A cross of flat steel bars covers the middle of a crawler's sprocket and keeps stumps and kerbs off the drive behind it. Its centre needs a cap: 400 a year.

Take the cross's outer face as datum. The through bar is 40 mm wide and 7.94 mm thick, with a 20.5 mm hole in its middle. Two arms of the same section butt on its edges, 20 mm from the centre. The drive's cover turns with the cross, 10 mm behind the datum, and nothing may touch it. In front, stay below the surrounding clamp ring, which stands 9.5 mm proud and has a 200 mm bore.

There is no working load, only knocks and scraping. The cap must stay on for good.

Knocks come from any side, so the cap is a low round button without edges to catch on. It is 52 mm in diameter and 7 mm high, with an 8 mm radius round its top, and stays 2.5 mm below the clamp ring. At 26 mm radius its rim passes the bar's edges and laps 6 mm over the roots of both arms.

A 20 mm stem drops into the bar's hole with 0.25 mm all round, so the cap centres itself for welding. The stem is 6.94 mm long and ends 1 mm inside the bar's rear face. It therefore cannot reach the drive's cover.

S355 matches the bars and welds to them without preheating. The shape is round throughout, so it is turned from bar; 400 a year would not pay for a forging die.

CAD program (CadQuery, mm):

```python
"""Cross boss. z = 0 is the cross's outer face; the cap's top points to -Z, its stem to +Z."""

import cadquery as cq

CROSS_T = 7.94
BOSS_D = 52
BOSS_H = 7
BOSS_STEM = 20
RIM_Z = -2.5

CROSS_BOSS = [
    (0, -BOSS_H),
    (BOSS_D / 2 - 10, -BOSS_H),
    (BOSS_D / 2, RIM_Z),
    (BOSS_D / 2, 0),
    (BOSS_STEM / 2, 0),
    (BOSS_STEM / 2, CROSS_T - 1),
    (0, CROSS_T - 1),
]

boss = cq.Workplane("XZ").polyline(CROSS_BOSS).close().revolve(360, (0, 0), (0, 1))
boss = boss.edges(">Z").chamfer(1)
boss = boss.edges("<Z").fillet(8)
boss = boss.edges("%CIRCLE").filter(lambda e: abs(e.Center().z - RIM_Z) < 0.01).fillet(2)

result = boss
```
